- Job: carries a robot arm for 220 kg loads on the floor and takes in its cables. 300 a year.
- Datum: swivel axis at floor level; y to the rear, z up.
- Floor: M24 anchors at x ±200 and ±330, y ±335; 20 mm pins at x ±340.
- Swivel reducer: 370 mm pilot, face at z 225, 18 M16 on a 300 circle, 10 mm dowel at x 150, grease outlet at x −120.
- Cable tube: 90 mm outside, on the axis, foot at z 203.
- Connector plate: 300 x 140 at y 290, z 106; M6 at x 0 and ±132, 60 above and below its middle.
- Cable clamp: face at y −30, z 132, two M6 100 apart.
- Earth lug: M6 on the same face and height, at x 72.
- Mastering gauge: 6 mm pin, 10 deep, entering the neck along x at x 203, y 0, z 212.
- Lifting feet: 100 x 130 at x ±325, y ±217, z 32; two M16, 90 apart.
- Stop lever: 36 wide, reaching 118 beyond its pivot at y −252, z 150, 16 mm shoulder, M12; swings 29 degrees each way, then pushes sideways with 38 kN.
- Loads: 30 kN m tilting, 9.8 kN m turning.

The base must pass 30 kN m from a 300 mm screw circle to anchors 670 mm apart, and stay hollow for the cables. I sand-cast it in ductile iron round one core that opens at the sole.

A cone with walls 18 mm thick measured level, and 15.5 mm square to the surface where it leans most, 30 degrees from upright, widens from 203 mm radius at the top to 262 mm at the 30 mm thick foot. Under the reducer 27 mm of deck remains. The tilt pulls the worst M16 with 2 × 30 / (18 × 0.15) = 22 kN, well below its preload.

A rib hangs from the deck and faces the connector opening, so the clamp's screws can be reached from there. A box at the rear carries the plate.

The lever swings in a cast pocket whose two walls are its stops. Its screw's shoulder stands 9 mm deep in a reamed seat, which keeps the blow off the thread.

Only the sole and the seats of reducer, tube and lifting feet are milled. A drilled way leads old grease from the deck to a plug in the neck.

CAD program (build123d, mm):

```python
"""Base."""

import math
from collections import namedtuple
from functools import cache
from build123d import *

DRAFT = 1.5
STOCK = 4  # on cast faces that are machined
LEAD = 0.8  # lead-in of bores and spigots
PITCH = {3: 0.5, 4: 0.7, 5: 0.8, 6: 1, 8: 1.25, 10: 1.5, 12: 1.75, 16: 2, 24: 3}
TAP_DRILL = {3: 2.5, 4: 3.3, 5: 4.2, 6: 5, 8: 6.8, 10: 8.5, 12: 10.2, 16: 14, 24: 21}
CLEAR = {3: 3.4, 4: 4.5, 5: 5.5, 6: 6.6, 8: 9, 10: 11, 12: 13.5, 16: 17.5}
SINK = {6: 11, 8: 15, 10: 18, 12: 20, 16: 26}
DRILL_POINT, LARGEST_DRILL = 140, 18  # larger holes have a flat bottom
JIG_POINT = 118  # of a twist drill whose cone is a seat
TOOLING_D = 6.8  # holes by which a casting is screwed to its fixture
PORT, PORT_PITCH = 10, 1  # DIN 906 plugs close the grease ports and the tooling holes in sealed rooms
GREASE_WAY = 8
ZERO_HOLE = (6, 10)  # a reamed hole on each side of every axis: the two pins of the mastering gauge enter both only at that axis's zero
Reducer = namedtuple("Reducer", "flange front back pilot proud length carrier case_bolts out_bolts input bore pin")
SWIVEL_REDUCER = Reducer(485, 30, 95, 400, 10, 125, 370, (24, 440, 12), (18, 300, 16), 150, 100, 150)
SPIGOT = 5
FOOT, FOOT_T, FOOT_R = 760, 30, 50
BASE_TOP, BASE_DECK = 230, 32
BASE_CONE = [(262, 20), (246, 115, 120), (205, 185, 80)]
BASE_WALL = 18
ANCHORS, ANCHOR_D = [(330, 335), (200, 335)], 26  # for M24, in each quarter
FOOT_PIN_X, FOOT_PIN_D, FOOT_TOOLING = 340, 20, (340, 90)
SPOUT_W, SPOUT_H, SPOUT_Y, SPOUT_Z, SPOUT_WALL = 300, 140, 290, 106, 18
PANEL_SCREWS = [(u, v) for v in (-60, 60) for u in (-132, 0, 132)]
SWIVEL_TUBE_D, SWIVEL_TUBE_BORE = 90, 78
LIFT_X, LIFT_Y, LIFT_FOOT, LIFT_BOLT_GAP = 325, 217, (100, 130), 90
LIFT_PAD_Z = FOOT_T + 2
BASE_CLAMP_AT, BASE_EARTH_U, BASE_RIB = (0, -30, 132), 72, (170, 110, 24)  # the rib looks at the connector plate: width, lower edge, thickness
DRAIN_R, BASE_NECK_R, BASE_NECK_Z = 120, 203, 212  # grease leaves reducer 1 at its lowest point, through the deck
STOP_PAD, STOP_PAD_Y, STOP_PAD_Z = (184, 130), -277, 218
LEVER_AT = (0, -252, 150)
LEVER_L = 100
LEVER_W = 36
LEVER_SWING = 29
LEVER_PIVOT = (16, 25, 12, 18)
LEVER_PIVOT_SUNK, LEVER_WALL = 9, 30  # the shoulder stands in a reamed seat, which takes the blow off the thread
DOWEL_D, DOWEL_L = 10, 20
DOWEL_SLOT = (12, DOWEL_D + 0.03)  # length, width (F8 on the m6 dowel)
O_GROOVE = (3, 1.6)
Clamp = namedtuple("Clamp", "gap length wide high")  # gap: between its screws; wide, high: inside
BASE_CLAMP = Clamp(100, 120, 66, 60)
Flat = namedtuple("Flat", "on w h r band rise", defaults=(None, STOCK + 1))  # a milled face: a rounded rectangle, or a band along its rim
Bore = namedtuple("Bore", "on d depth core", defaults=(0,))  # core: the width of the opening that is there before
Step = namedtuple("Step", "on d rim rise")  # the back of a flange, cut from d out to its rim
Holes = namedtuple("Holes", "on points d depth kind sink rise fine point", defaults=("drill", None, 0, 0, DRILL_POINT))  # sink: (d, depth); rise: metal above the plane; fine: pitch; point: of the drill
Groove = namedtuple("Groove", "on w h r")  # for an O-ring, along a rounded rectangle
Slot = namedtuple("Slot", "on length d depth")  # with round ends, along the plane's x
SLOPE = math.tan(math.radians(DRAFT))


def facing(way, x=0, y=0, z=0):
    """The plane through a point that looks along "+x", "-y" and so on."""
    normal = [(way[1] == axis) * (1 if way[0] == "+" else -1) for axis in "xyz"]
    return Plane((x, y, z), x_dir=(0, 1, 0) if way[1] == "x" else (1, 0, 0), z_dir=normal)


def side(y):
    """The plane at y on which (u, v) are x and z; it looks along -y, to the front."""
    return facing("-y", y=y)


def moved_to(on, u, v, w=0):
    return Plane(on.from_local_coords((u, v, w)), x_dir=on.x_dir, z_dir=on.z_dir)


def polar(r, angle, u=0, v=0):
    return u + r * math.cos(math.radians(angle)), v + r * math.sin(math.radians(angle))


def circle_of(count, pcd, start=None):
    return [polar(pcd / 2, (180 / count if start is None else start) + 360 * k / count) for k in range(count)]


def grid_of(w, h):
    return [(a * w / 2, b * h / 2) for a, b in ((1, 1), (-1, 1), (-1, -1), (1, -1))]


def round_flat(on, d, band=None, rise=STOCK + 1):
    return Flat(on, d, d, d / 2, band, rise)


def belt(circles, grow=0):
    """The outline that runs anticlockwise round circles (u, v, r); a negative r is a hollow corner."""
    circles = [(Vector(u, v), r + grow) for u, v, r in circles]
    if len(circles) == 1:
        return Wire.make_circle(circles[0][1], Plane(circles[0][0]))
    runs, edges = [], []
    for (a, ra), (b, rb) in zip(circles, circles[1:] + circles[:1]):
        angle = math.atan2((b - a).Y, (b - a).X) - math.acos((ra - rb) / (b - a).length)
        out = Vector(math.cos(angle), math.sin(angle))
        runs.append((a + out * ra, b + out * rb))
    for (a, b), (c, _) in zip(runs, runs[1:] + runs[:1]):
        edges.append(Edge.make_line(a, b))
        if (c - b).length > 1e-6:
            edges.append(Edge.make_tangent_arc(b, b - a, c))
    return Wire(edges)


def corners(points):
    """The circles that round an anticlockwise polygon of (u, v) or (u, v, radius)."""
    circles = []
    for before, here, after in zip(points[-1:] + points[:-1], points, points[1:] + points[:1]):
        at, r = Vector(*here[:2]), here[2] if len(here) > 2 else 0
        a, b = (Vector(*before[:2]) - at).normalized(), (Vector(*after[:2]) - at).normalized()
        centre = at + (a + b) * (r / abs(a.cross(b).Z)) if r else at
        circles.append((centre.X, centre.Y, math.copysign(r, b.cross(a).Z)))
    return circles


def turned(profile, on=Plane.XY):
    """An anticlockwise profile of (r, z) or (r, z, radius), revolved about the plane's normal."""
    return on * Solid.revolve(Plane.XZ * Face(belt(corners(profile))), 360, Axis.Z)


def rod(on, d, start, end):
    return Solid.make_cylinder(d / 2, end - start, on.offset(start))


def prism(on, circles, height):
    return Solid.extrude(on * Face(belt(circles)), on.z_dir * height)


def oblong(w, h, r, u=0, v=0):
    """The circles of a rounded rectangle, a slot or a disc."""
    return list(dict.fromkeys((u + a, v + b, r) for a, b in grid_of(w - 2 * r, h - 2 * r)))


def pad(on, circles, up, down=0, edge=0, slope=SLOPE):
    """A boss that leaves the plane with draft, to one side or both, its far edges rounded."""
    heights = [-down] * bool(down) + [0, up]
    solid = Solid.make_loft([on.offset(h) * belt(circles, -slope * abs(h)) for h in heights], ruled=True)
    level = lambda e, h: all(abs(on.to_local_coords(e @ t).Z - h) < 1e-3 for t in (0, 0.5))
    return solid.fillet(edge, [e for e in solid.edges() if any(h and level(e, h) for h in heights)]) if edge else solid


def blend(boss, r):
    """Adds a boss to the part that is being built, with a fillet round its foot."""
    add(boss)
    fillet(edges(Select.NEW), r)


def drilled_depth(holes):
    """How deep the drill's full diameter goes: a tapped hole has three pitches of run-out."""
    return holes.depth + {"tap": 3 * PITCH.get(holes.d, holes.fine), "ream": 2}.get(holes.kind, 0)


def drill_size(holes):
    if holes.fine:
        return holes.d - holes.fine
    return TAP_DRILL[holes.d] if holes.kind == "tap" else holes.d - 0.15 * (holes.kind == "ream")


def swarf(cut):
    """The solids that one machining feature takes away."""
    if isinstance(cut, Flat):
        return [prism(cut.on, oblong(cut.w, cut.h, cut.r), cut.rise)]
    if isinstance(cut, Groove):
        outer, inner = [belt(oblong(cut.w, cut.h, cut.r), s * O_GROOVE[0] / 2) for s in (1, -1)]
        return [Solid.extrude(cut.on.offset(1) * Face(outer, [inner]), cut.on.z_dir * (-1 - O_GROOVE[1]))]
    r = cut.d / 2
    if isinstance(cut, Slot):
        return [prism(cut.on.offset(1), oblong(cut.length, cut.d, r), -1 - cut.depth)]
    if isinstance(cut, Step):
        return [turned([(r, 0), (cut.rim / 2 + 5, 0), (cut.rim / 2 + 5, cut.rise), (r, cut.rise)], cut.on)]
    if isinstance(cut, Bore):
        return [turned([(0, -cut.depth), (r, -cut.depth), (r, -LEAD), (r + LEAD + 0.2, 0.2), (0, 0.2)], cut.on)]
    core, deep, top = drill_size(cut) / 2, drilled_depth(cut), cut.rise + 1
    profile = [(0, -deep - core / math.tan(math.radians(cut.point / 2)) * (cut.d <= LARGEST_DRILL)), (core, -deep)]
    profile += [(core, -cut.depth), (r, -cut.depth)] * (core < r)
    profile += [(r, -cut.sink[1]), (cut.sink[0] / 2, -cut.sink[1]), (cut.sink[0] / 2, top)] if cut.sink else [(r, top)]
    hole = turned(profile + [(0, top)])
    return [moved_to(cut.on, *p) * hole for p in cut.points]


def machine(cuts):
    """Cuts faces and bores, then holes into the part that is being built."""
    for cut in cuts.values():
        if not isinstance(cut, Holes):
            add(swarf(cut), mode=Mode.SUBTRACT, clean=False)
    add([s for cut in cuts.values() if isinstance(cut, Holes) for s in swarf(cut)], mode=Mode.SUBTRACT, clean=False)


def bolt_circle(on, bolts, depth, kind="drill", sunk=None, rise=0):
    count, pcd, size = bolts
    return Holes(on, circle_of(count, pcd), size if kind == "tap" else CLEAR[size], depth, kind, None if sunk is None else (SINK[size], sunk), rise)


def ports(on, points, depth, rise=0):
    return Holes(on, points, PORT, depth, "tap", None, rise, PORT_PITCH)


def dowel_slot(on, at, centre=(0, 0)):
    """For a dowel that only clocks a piece: the slot points at the pilot or the dowel that centres it, so their distance may stray"""
    origin = on.from_local_coords(at)
    return Slot(Plane(origin, x_dir=origin - on.from_local_coords(centre), z_dir=on.z_dir), *DOWEL_SLOT, DOWEL_L / 2 + 1)


def carrier_dowel(on, g):
    return dowel_slot(on, (g.pin, 0))


def zero_hole(on):
    return Holes(on, [(0, 0)], *ZERO_HOLE, "gauge", rise=2)


BASE_PANEL, BASE_RIB_FACE = facing("+y", 0, SPOUT_Y, SPOUT_Z), facing("+y", *BASE_CLAMP_AT)
LEVER_SEAT = Plane(LEVER_AT, x_dir=(1, 0, 0), z_dir=(0, -1, SLOPE))


@cache
def base_skin():
    with BuildPart() as skin:
        add(pad(facing("+z", z=-STOCK), oblong(FOOT, FOOT, FOOT_R), FOOT_T + STOCK, edge=5))
        blend(turned([(0, BASE_CONE[0][1]), *BASE_CONE, (BASE_CONE[-1][0] - 2, BASE_TOP + STOCK), (0, BASE_TOP + STOCK)]), 16)
        blend(pad(facing("+z", z=FOOT_T - 5), oblong(SPOUT_W + 12, 200, 8, 0, SPOUT_Y - 96), SPOUT_Z + SPOUT_H / 2 - FOOT_T + 8, edge=3), 6)
        add(pad(facing("+z", z=FOOT_T - 5), oblong(*STOP_PAD, 14, 0, STOP_PAD_Y + STOP_PAD[1] / 2), STOP_PAD_Z - FOOT_T + 5, edge=3))
        add(prism(LEVER_SEAT, [(*p, LEVER_W / 2) for p in ((0, 0), polar(LEVER_L, 90 - LEVER_SWING), polar(LEVER_L, 90 + LEVER_SWING))], 40), mode=Mode.SUBTRACT)
        for x, y in grid_of(2 * LIFT_X, 2 * LIFT_Y):
            add(pad(facing("+z", x, y, FOOT_T - 8), oblong(LIFT_FOOT[0] - 4, LIFT_FOOT[1], 16), LIFT_PAD_Z + STOCK - FOOT_T + 8))
        add(prism(facing("+y", 0, SPOUT_Y, FOOT_T + 102), oblong(400, 200, 1), 20), mode=Mode.SUBTRACT)
    return skin.part


@cache
def base_room():
    """The hollow under the deck and the way to the connector plate"""
    deck = BASE_TOP - BASE_DECK
    with BuildPart() as room:
        add(turned([(0, -60), (BASE_CONE[0][0] - BASE_WALL, -60), *[(p[0] - BASE_WALL, *p[1:]) for p in BASE_CONE[:2]],
                    (BASE_CONE[2][0] - BASE_WALL - 8, deck, 10), (0, deck)]))
        add(prism(side(-100), oblong(STOP_PAD[0] - 2 * BASE_WALL - 14, deck - 84, 12, 0, deck / 2 + 38), -LEVER_AT[1] - LEVER_WALL - 100))
        add(prism(facing("+y", 0, 100, SPOUT_Z), oblong(SPOUT_W - 2 * SPOUT_WALL, SPOUT_H - 2 * SPOUT_WALL, 16), SPOUT_Y - 60))
        width, edge, thick = BASE_RIB
        add(prism(facing("+z", 0, BASE_CLAMP_AT[1] - thick / 2, edge), oblong(width, thick, 4), deck - edge), mode=Mode.SUBTRACT)
        add(rod(Plane.XY, SWIVEL_TUBE_BORE, deck - 30, BASE_TOP + 50))
    return room.part


def base_cuts():
    top, foot = facing("+z", z=BASE_TOP), facing("+z", z=FOOT_T)
    lifts = grid_of(2 * LIFT_X, 2 * LIFT_Y)
    return {"sole": Flat(facing("-z"), FOOT + 10, FOOT + 10, 40, 215),
            "deck": round_flat(top, 420, 40),
            "carrier seat": Bore(top, SWIVEL_REDUCER.carrier, SPIGOT, SWIVEL_TUBE_BORE),
            "tube seat": Bore(top.offset(-SPIGOT), SWIVEL_TUBE_D, 22, SWIVEL_TUBE_BORE),
            **{f"lift pad {k + 1}": Flat(facing("+z", x, y, LIFT_PAD_Z), LIFT_FOOT[0] + 16, LIFT_FOOT[1] + 16, 25) for k, (x, y) in enumerate(lifts)},
            "carrier bolts": bolt_circle(facing("-z", z=BASE_TOP - BASE_DECK), SWIVEL_REDUCER.out_bolts, BASE_DECK, sunk=2),
            "lift bolts": Holes(facing("+z", z=LIFT_PAD_Z), [(x, y + s * LIFT_BOLT_GAP / 2) for x, y in lifts for s in (-1, 1)], 16, 21, "tap"),
            "anchors": Holes(foot, [p for x, y in ANCHORS for p in grid_of(2 * x, 2 * y)], ANCHOR_D, FOOT_T + 0.5, sink=(48, 2)),
            "pin holes": Holes(facing("-z"), [(-FOOT_PIN_X, 0), (FOOT_PIN_X, 0)], FOOT_PIN_D, 18, "ream"),
            "tooling holes": Holes(foot, grid_of(2 * FOOT_TOOLING[0], 2 * FOOT_TOOLING[1]), TOOLING_D, FOOT_T + STOCK + 1),
            "deck tooling holes": Holes(top, circle_of(4, 170), TOOLING_D, BASE_DECK + 1, rise=STOCK),
            "clamp screws": Holes(BASE_RIB_FACE, circle_of(2, BASE_CLAMP.gap, 0), 6, 15, "tap"),
            "earth": Holes(BASE_RIB_FACE, [(BASE_EARTH_U, 0)], 6, 12, "tap"),
            "carrier dowel": carrier_dowel(top.offset(-SPIGOT), SWIVEL_REDUCER),
            "drain": Holes(top.offset(-SPIGOT), [(-DRAIN_R, 0)], GREASE_WAY + 1, BASE_TOP - SPIGOT - BASE_NECK_Z + 5),
            "drain port": ports(facing("-x", -BASE_NECK_R, 0, BASE_NECK_Z), [(0, 0)], 12, 2),
            "drain way": Holes(facing("-x", 12 - BASE_NECK_R, 0, BASE_NECK_Z), [(0, 0)], GREASE_WAY, BASE_NECK_R - DRAIN_R - 12),
            "swivel zero": zero_hole(facing("+x", BASE_NECK_R, 0, BASE_NECK_Z)),
            "lever pivot": Holes(LEVER_SEAT, [(0, 0)], LEVER_PIVOT[2], LEVER_WALL + 5, "tap"),
            "lever pivot seat": Holes(LEVER_SEAT, [(0, 0)], LEVER_PIVOT[0], LEVER_PIVOT_SUNK, "gauge", point=JIG_POINT),
            "panel screws": Holes(BASE_PANEL, PANEL_SCREWS, 6, 15, "tap")}


with BuildPart() as base:
    add(base_skin())
    add(base_room(), mode=Mode.SUBTRACT)
    machine(base_cuts())

result = base.part
```
